This part carries a front wheel of a 1.3 kg race car robot and turns with the steering. Origin: kingpin axis at wheel-axle height; x toward the wheel, y rearward, z up, in mm.

1. Kingpin: a ground steel pin, 3.03 diameter, along z, held fast in the part. It turns in two eyes whose facing sides are at z = -6.5 and 11.5.
2. The part rests on the lower eye when the wheel is unloaded. A coil spring, 5 outside and 5 long as fitted, fills the room up to the upper eye.
3. Stub axle: 4 mm shank along x at y = 5, z = 0. Its collar bears at x = 4.5; washer and nut clamp from the other side, and the shank ends at x = -11.5.
4. Steering ball: foot at (1, 23), z = 1.5, held by an M2 x 6 screw from below.
5. Load: 33 N upward at x = 22.5, y = 5.
6. One design must serve both sides of the car. Two a year, indoors.

The wheel's load tips the part about its kingpin, and its underside rubs on the lower eye when the wheel is unloaded. Acetal slides well, mills cleanly and is light.

The body is 13 mm high, which fills the room under the spring. The lead-ins leave the pin 12.4 mm of that length, and the load acts 23 mm from the pin's axis. It presses the pin on its hole with at most 6 x 33 x 23/(3 x 12.4²) = 9.9 MPa, little for acetal. The hole is 3.00 mm for the 3.03 mm pin, a press fit, with a 0.3 mm lead-in at both ends.

The body is 9 mm wide, so the collar bears at x = 4.5 and the nut has its full thread. The stub's hole is 4.1 mm and leaves 1.45 mm of wall to the kingpin.

The steering arm is 3 mm thick, which leaves the M2 x 6 screw 3 mm in the ball. It tapers to 5.6 mm at its tip. Everything is symmetrical about z = 0, so the part turned over fits the other side. Two milling set-ups and one drilling jig make it.

The model, in FreeCAD:

```python
"""Upright. Kingpin on z, axle toward +x. Turned over, it serves the right side."""

import FreeCAD as App
import Part
from FreeCAD import Vector

SIDES = (1, -1)  # top, bottom
LEFT = Vector(1, 0, 0)
LEAD_IN = 0.3
KINGPIN_Y = -5
KINGPIN_D = 3
UPRIGHT_H, UPRIGHT_R, UPRIGHT_BACK = 13, 4.5, 9.5
STEER_ARM, STEER_ARM_OUT, STEER_ARM_T, STEER_ARM_R = 23, 1, 3, 2.8


def vertical_edges(shape):
    return [e for e in shape.Edges if abs(e.tangentAt(e.FirstParameter).z) > 0.99]


def upright_body():
    body = Part.makeBox(2 * UPRIGHT_R, UPRIGHT_R + UPRIGHT_BACK, UPRIGHT_H,
                        Vector(-UPRIGHT_R, -UPRIGHT_R, -UPRIGHT_H / 2))
    return body.makeFillet(1, vertical_edges(body))


def steer_arm():
    """The steering arm, rooted inside the body."""
    tip = STEER_ARM + STEER_ARM_R
    corners = [
        (-UPRIGHT_R, 0),
        (UPRIGHT_R, 0),
        (UPRIGHT_R, UPRIGHT_BACK),
        (STEER_ARM_OUT + STEER_ARM_R, tip),
        (STEER_ARM_OUT - STEER_ARM_R, tip),
        (-UPRIGHT_R, UPRIGHT_BACK),
    ]
    points = [Vector(x, y, -STEER_ARM_T / 2) for x, y in corners]
    arm = Part.Face(Part.makePolygon(points + points[:1])).extrude(Vector(0, 0, STEER_ARM_T))
    return arm.makeFillet(2, [e for e in vertical_edges(arm) if e.CenterOfMass.y > tip - 0.01])


BALL_SCREW_CLEAR, STUB_HOLE = 2.2, 4.1

upright = upright_body().fuse(steer_arm()).removeSplitter()

cuts = [
    Part.makeCylinder(KINGPIN_D / 2, 2 * UPRIGHT_H, Vector(0, 0, -UPRIGHT_H)),
    Part.makeCylinder(BALL_SCREW_CLEAR / 2, 2 * UPRIGHT_H, Vector(STEER_ARM_OUT, STEER_ARM, -UPRIGHT_H)),
    Part.makeCylinder(STUB_HOLE / 2, 4 * UPRIGHT_R, Vector(-2 * UPRIGHT_R, -KINGPIN_Y, 0), LEFT),
]
for s in SIDES:
    cuts.append(Part.makeCone(KINGPIN_D / 2 + LEAD_IN, KINGPIN_D / 2, LEAD_IN,
                              Vector(0, 0, s * UPRIGHT_H / 2), Vector(0, 0, -s)))
for tool in cuts:
    upright = upright.cut(tool)

result = upright.removeSplitter()
Part.show(result)
```
